In each pole of a 690 V switch a drum carries two pairs of copper blades through 45°. It is made in two halves, joined in the pole's middle plane. Design the half that takes the drive. Distances are from that plane and from the turning axis.
- Blades: 1.52 mm thick and 7 mm wide, inner faces 1.64 mm from the plane. Each has a bar 3 to 11 mm from the axis and two arms at 45° to it. They must float.
- A U-shaped spring, 10 mm wide, clips over each pair, out to 13.5 mm from the axis and 3.6 mm from the plane.
- Fixed contacts begin at radius 18.5.
- The housing bore is 24.3 mm, from 6.1 to 12.5 mm off the plane.
- The drive is a spline of eight teeth, 19.2 mm across, root 14, length 5.8. Two opposite teeth are 4.4 wide, the others 3. Seen from the drive, the wide pair stands 22.5° anticlockwise from the line through the axis square to the blades' bars.
- The other half has a central slot, 14 x 2.4 mm and 3.9 deep.
- Torque up to 6 N m when a hand forces welded contacts; arcs nearby. 90,000 a year.

The drum separates live blades, so it is moulded in flame-retardant glass-filled polyamide. The mould parts at the joint face, where all the blade pockets open.

At radius 16 the drum stays 2.5 mm inside the fixed contacts. It is 5.9 mm thick, which leaves 2 mm of floor over the spring pockets. Blade pockets have 0.25 mm of play at the mouth and about 0.1 mm at the blades, so that each pair can centre itself on its contacts, and their walls lean 3° for release.

A 24 mm journal runs in the housing and surrounds the spline socket with about 2.3 mm of wall. The torque puts 6,000 / 8.3 / 8 = 90 N on each tooth, only about 6 MPa. The socket has 0.25 mm of play over the teeth, which costs up to 1.7° of lag at the joint. Two wider grooves admit the spline only in the right position or half a turn from it, where the drum is the same.

A central tongue, 13.8 x 2.3 mm and 3.5 long, keys the other half before welding.

The model, in CadQuery:

```python
"""Rotor socket."""

import math

import cadquery as cq

PITCH = 25
DRAFT = 0.6
SHUT_OFF = 3
SWING = 45
RING_D = 26
SPLINE_D = 19.5
SPLINE_ROOT = 14
KEY_W = 4.4
TOOTH_W = 3
JOURNAL_D = 24
CONTACT_R = 22.5
STRIP_T = 2.28
BLADE_W = 7
BLADE_T = 1.52
BLADE_Y = (3, 11)
BEAD_H = 0.5
CLIP_T = 0.46
CLIP_R = 2
DRUM_R = 16
DRUM_T = 5.9
BLADE_Z = STRIP_T / 2 + BEAD_H + BLADE_T  # outer face of a blade on the fixed contacts; off them each blade closes 0.3 toward the joint plane


def mirrored(corners):
    """A whole outline from the corners of its right half."""
    return corners + [(-x, y) for x, y in corners[::-1]]


def spline(play=0, turn=0):
    """The coupling between modules: eight teeth, two of them wider as keys."""
    depth = PITCH / 2 - DRUM_T
    top = cq.Workplane("XY", origin=(0, 0, PITCH / 2))
    body = top.circle((SPLINE_ROOT + play) / 2).extrude(-depth, taper=DRAFT)
    for k in range(4):
        teeth = top.rect((TOOTH_W if k else KEY_W) + play, RING_D).extrude(-depth, taper=DRAFT)
        body = body.union(teeth.rotate((0, 0, 0), (0, 0, 1), turn + 45 * k))
    return body.intersect(top.circle((SPLINE_D + play) / 2 - 0.15).extrude(-depth, taper=DRAFT))


def blade_slot(play=0.25):
    """The slot for one blade pair, its arms running out through the rim."""
    w, low, high = BLADE_W / 2 + play, BLADE_Y[0] - play, BLADE_Y[1] + play
    reach, c = CONTACT_R + w, math.sqrt(0.5)
    corners = mirrored([
        (low + w * 2**0.5, low),
        ((reach + w) * c, (reach - w) * c),
        ((reach - w) * c, (reach + w) * c),
        (high - w * 2**0.5, high),
    ])
    outline = (
        cq.Sketch()
        .polygon(corners + corners[:1])
        .vertices(cq.selectors.BoxSelector((-DRUM_R, 0, -1), (DRUM_R, high + 0.5, 1)))
        .fillet(2)
    )
    return cq.Workplane("XY").placeSketch(outline).extrude(BLADE_Z + 0.15, taper=SHUT_OFF)


def rotor_drum():
    """Half of the drum in which two blade pairs float."""
    drum = cq.Workplane("XY").circle(DRUM_R).extrude(DRUM_T, taper=DRAFT)
    y0, y1 = BLADE_Y[0] + 0.5, BLADE_Y[1] + CLIP_R + CLIP_T + 0.15
    clip_pocket = (
        cq.Workplane("XY")
        .center(0, (y0 + y1) / 2)
        .rect(2 * 5.2, y1 - y0)
        .extrude(BLADE_Z + CLIP_T + 0.3, taper=DRAFT)
    )
    side_pocket = (
        cq.Workplane("XY")
        .polyline([(8.5, -1.2), (13.7, -5), (13.7, 5), (8.5, 1.2)])
        .close()
        .extrude(3.9, taper=DRAFT)
    )
    for pocket in (blade_slot(), clip_pocket, side_pocket):
        drum = drum.cut(pocket).cut(pocket.rotate((0, 0, 0), (0, 0, 1), 180))
    return drum


journal = (
    cq.Workplane("XY", origin=(0, 0, DRUM_T))
    .circle(JOURNAL_D / 2)
    .extrude(PITCH / 2 - 0.1 - DRUM_T, taper=DRAFT)
)
key_slot = (
    cq.Workplane("XY", origin=(0, 0, DRUM_T))
    .rect(2 * 6, 2 * 1.2)
    .extrude(1.8 - DRUM_T, taper=DRAFT)
)
tongue = cq.Workplane("XY").rect(2 * 6.9, 2 * 1.15).extrude(-3.5, taper=DRAFT)  # tongue that keys the two halves

result = (
    rotor_drum()
    .union(journal)
    .cut(spline(0.25, SWING / 2))
    .cut(key_slot)
    .union(tongue)
)
```
